Cover the shin of a prosthetic knee from just below the joint down to the tube. It softens knocks and looks like a calf.

Datum: knee axis, x rear, z up, in mm. The frame is 54 wide, with an M4 thread each side at (0, -34), for screws through 10 mm spacers. The electronics lid, 22 wide, reaches x -44 at z -77; the damper's rear corner swings to x 61 at z -104; a bent knee folds the thigh down behind it. The 30 mm tube leaves below. Access is needed to a charging socket at z -204, rear, and to a clamp screw at (22, -242), inner side. The socket's dust cap hangs on a tether, whose 3 mm peg buttons into the cover at (6, -204), inner side. A kneecap buttons on with 5 mm pegs: each side at (15, -33), in front at z -48.5. A clasp with two 4 mm pegs, 15 apart, is available for the rear at z -218.

Stay within 100 wide and 135 deep. It must come off with the leg assembled. 500 yearly.

A hard shell could crack on a kerb and would have to be split in two. Soft polyurethane with a 2.5 mm wall takes the knock and can be spread open. One moulding is therefore enough: a 1 mm seam runs down the rear from the upper edge, and the cover goes on from the front. The clasp closes the seam on a flat seat.

The shape is about 88 mm wide at the calf, reaches x 68 at the rear to pass round the damper, and narrows to the tube. Towards the knee its back is cut away for the damper's corner and the bent thigh. In front the inside lies at x -43.5, so the wall bears lightly on the lid's top edge, which its softness allows.

Bosses, 12 mm across, stand on the frame at the two M4 screws. The spacers inside them take the clamping force, so the soft material is not crushed. A 15 mm hole serves the charging socket, a 10 mm one the clamp screw's key and a 3.1 mm one the dust cap's tether. Raised panels and a side flute shape the surface, with a scoop and a dimple on each side; these two are 1 mm deep and leave 1.5 mm of wall. The part is gated at its lower cuff and stripped off the core.

The part in CadQuery (millimetres):

```python
"""Calf cover."""

import math
import cadquery as cq


def sin(degrees):
    return math.sin(math.radians(degrees))


def cos(degrees):
    return math.cos(math.radians(degrees))


SIDES = (-1, 1)
SIDE_HALF = 27
TUBE_D = 30
CLAMP_SCREW = (22, -242)
CHARGE_AT = (22, -204)
COVER_SCREW = (0, -34)
CALF_ROWS = ((-261, -18, 23, 18, 2.2), (-256, -21, 31, 23, 2.4), (-247, -23, 36, 26, 2.6), (-230, -25, 38, 28, 2.6), (-218, -27, 34, 30, 2.7), (-192, -31, 40, 34, 2.8), (-167, -37, 51, 39, 2.8),
             (-147, -41.5, 60, 42, 2.8), (-125, -44.5, 67, 44, 2.8), (-92, -46, 65, 43, 2.8), (-64, -46, 58, 41, 2.8), (-20, -46, 58, 41, 2.8))
COVER_WALL = 2.5
CALF_FLOOR = -258
PANEL_STEP, FLUTE = 1, (19, -127, 9, 70, 3)  # the calf's side flute: x, z, breadth, length, depth
CALF_OPENING = ((-60, -48), (-15, -27, 60), (23, -25), (24, -66, 50), (47, -100, 90), (72, -133), (90, -133), (90, -2), (-60, -2))
SHIN_PANEL = ((-60, -68), (-27, -64, 3), (-23, -96, 90), (-13, -121, 25), (-21, -152, 90), (-22, -192, 200), (-19, -244), (-60, -244))
CALF_PANEL = ((80, -106), (49, -106, 2), (34, -173, 200), (22, -213, 200), (9, -251, 3), (80, -251))
CALF_SCOOP = ((4, -69), (15, -93, 20), (48, -104), (48, -48), (15, -48, 6))
SCOOP_RIB, CALF_DIMPLE = ((18, -62), (20, -62), (24, -78), (29, -93), (26, -93), (20, -78)), (0, -61, 7)
BARB_AT = (15, -33)
FRONT_BARB = (-43.1, -48.5)
BARB_D = 5
PORT_HOLE_D = 15
KEY_HOLE_D = 10
COVER_BOSS_D, SPACER_D, SPACER_L, COVER_WASHER = 12, 6, 10, (4.3, 9, 0.8)
SEAM_W = 1
SEAM_TOP = -110
CLASP_Z = -218
CLASP_SIZE = (9, 26, 2)
CLASP_PAD = (31.5, 35.5)
PEG_Y = 7.5
PEG_D = 4
TETHER_X = 6
TETHER_D = 3
COVER_SCREW_SEAT = SIDE_HALF + SPACER_L


def outline(corners):
    """A sketch through the corners, with their fillets."""
    sketch = cq.Sketch().polygon([c[:2] for c in (*corners, corners[0])])
    for u, v, *radius in corners:
        if radius:
            sketch = sketch.reset().vertices(cq.selectors.NearestToPointSelector((u, v, 0))).fillet(radius[0])
    return sketch.reset()


def across(corners, half=150):
    """A side outline, drawn out through the whole width."""
    return cq.Workplane("XZ", origin=(0, half, 0)).placeSketch(outline(corners)).extrude(2 * half)


def rod(at, along, d, length):
    """A cylinder that starts at a point and runs the given way."""
    return cq.Workplane(cq.Plane(origin=at, normal=along)).circle(d / 2).extrude(length)


def eased(rows, count):
    """Rows at even steps, on curves through the given ones that never overshoot them."""
    steps = [math.dist(a[:4], b[:4]) for a, b in zip(rows, rows[1:])]
    rates = [[(v - u) / h for u, v in zip(a, b)] for a, b, h in zip(rows, rows[1:], steps)]
    slopes = [rates[0], *([2 * p * q / (p + q) if p * q > 0 else 0 for p, q in zip(a, b)] for a, b in zip(rates, rates[1:])), rates[-1]]
    run, out = [sum(steps[:i]) for i in range(len(steps) + 1)], []
    for i in range(count):
        s = run[-1] * i / (count - 1)
        k = min(sum(start <= s for start in run), len(steps)) - 1
        t, h = (s - run[k]) / steps[k], steps[k]
        out.append([(1 + 2 * t) * (1 - t) ** 2 * a + t * (1 - t) ** 2 * h * p + t * t * (3 - 2 * t) * b + t * t * (t - 1) * h * q
                    for a, b, p, q in zip(rows[k], rows[k + 1], slopes[k], slopes[k + 1])])
    return [(row, out[max(k - 1, 0)], out[min(k + 1, count - 1)]) for k, row in enumerate(out)]


def oval(full, count):
    """Points round a unit section: fullness 2 is an ellipse, 4 nearly square."""
    for k in range(count):
        c, s = cos(360 * k / count), sin(360 * k / count)
        r = (abs(c) ** full + abs(s) ** full) ** (-1 / full)
        yield r * c, r * s


def hoop(points):
    edge = cq.Edge.makeSpline([cq.Vector(*p) for p in points], periodic=True, parameters=list(range(len(points) + 1)))
    return cq.Wire.assembleEdges([edge])


def levels(rows, wall, count):
    """The eased rows, a wall's thickness further in."""
    for (z, front, back, half, full), below, above in eased(rows, count):
        less = [wall * math.hypot(1, (above[i] - below[i]) / (above[0] - below[0])) for i in (1, 2, 3)]
        yield z, front + less[0], back - less[1], half - less[2], full


def calf(wall, count=32, around=40):
    """A smooth body along z through the rows, or what lies a wall's thickness inside it."""
    rings = []
    for z, front, back, half, full in levels(CALF_ROWS, wall, count):
        points = []
        for u, v in oval(full, around):
            x = (front + back + u * (back - front)) / 2
            sunk = FLUTE[4] * math.exp(-(((x - FLUTE[0]) / FLUTE[2]) ** 2) - ((z - FLUTE[1]) / FLUTE[3]) ** 2)
            points.append((x, v * (half - sunk), z))
        rings.append(hoop(points))
    return cq.Workplane(obj=cq.Solid.makeLoft(rings))


def calf_body():
    body = calf(0)
    raised = calf(-PANEL_STEP)
    for corners in (SHIN_PANEL, CALF_PANEL):
        body = body.union(across(corners).intersect(raised))

    floor = calf(PANEL_STEP)
    x, z, d = CALF_DIMPLE
    for patch in (across(CALF_SCOOP), rod((x, 150, z), (0, -1, 0), d, 300)):
        body = body.cut(patch.cut(floor))
    body = body.union(across(SCOOP_RIB).intersect(calf(-PANEL_STEP / 2)))
    body = body.cut(across(CALF_OPENING))

    # flat seat of the clasp
    seat = cq.Workplane(origin=(CLASP_PAD[1], 0, CLASP_Z)).box(8, CLASP_SIZE[1] + 1, CLASP_SIZE[0] + 1, centered=(False, True, True))
    body = body.union(seat.translate((-8, 0, 0))).cut(seat)
    for side in SIDES:
        body = body.cut(rod((CLASP_PAD[1], side * PEG_Y, CLASP_Z), (-1, 0, 0), PEG_D + 0.2, 10))

    body = body.cut(cq.Workplane(origin=(0, 0, SEAM_TOP - 160)).box(100, SEAM_W, 160, centered=(False, True, False)))

    for side in SIDES:
        for (x, z), y, d in ((COVER_SCREW, COVER_SCREW_SEAT, COVER_WASHER[1] + 0.5), (COVER_SCREW, SIDE_HALF - 1, SPACER_D), (BARB_AT, SIDE_HALF, BARB_D + 0.2)):
            body = body.cut(rod((x, side * y, z), (0, side, 0), d, 30))

    for at, along, d, depth in (
        ((0, 0, CALF_FLOOR + 2), (0, 0, -1), TUBE_D + 0.6, 10),
        ((0, 0, CHARGE_AT[1]), (1, 0, 0), PORT_HOLE_D, 50),
        ((CLAMP_SCREW[0], 0, CLAMP_SCREW[1]), (0, 1, 0), KEY_HOLE_D, 40),
        ((FRONT_BARB[0], 0, FRONT_BARB[1]), (-1, 0, 0), BARB_D + 0.2, 10),
        ((TETHER_X, SIDE_HALF, CHARGE_AT[1]), (0, 1, 0), TETHER_D + 0.1, 10),
    ):
        body = body.cut(rod(at, along, d, depth))
    return body


def calf_room():
    room = calf(COVER_WALL).cut(cq.Workplane(origin=(0, 0, CALF_FLOOR - 10)).box(200, 200, 10, centered=(True, True, False)))
    for side in SIDES:  # bosses that stand on the frame
        room = room.cut(rod((COVER_SCREW[0], side * (SIDE_HALF + 0.05), COVER_SCREW[1]), (0, side, 0), COVER_BOSS_D, 20))
    pad = cq.Workplane(origin=(CLASP_PAD[0], 0, CLASP_Z)).box(8, CLASP_SIZE[1], CLASP_SIZE[0], centered=(False, True, True))
    return room.cut(pad)


body = calf_body()
room = calf_room()

result = body.cut(room)
```
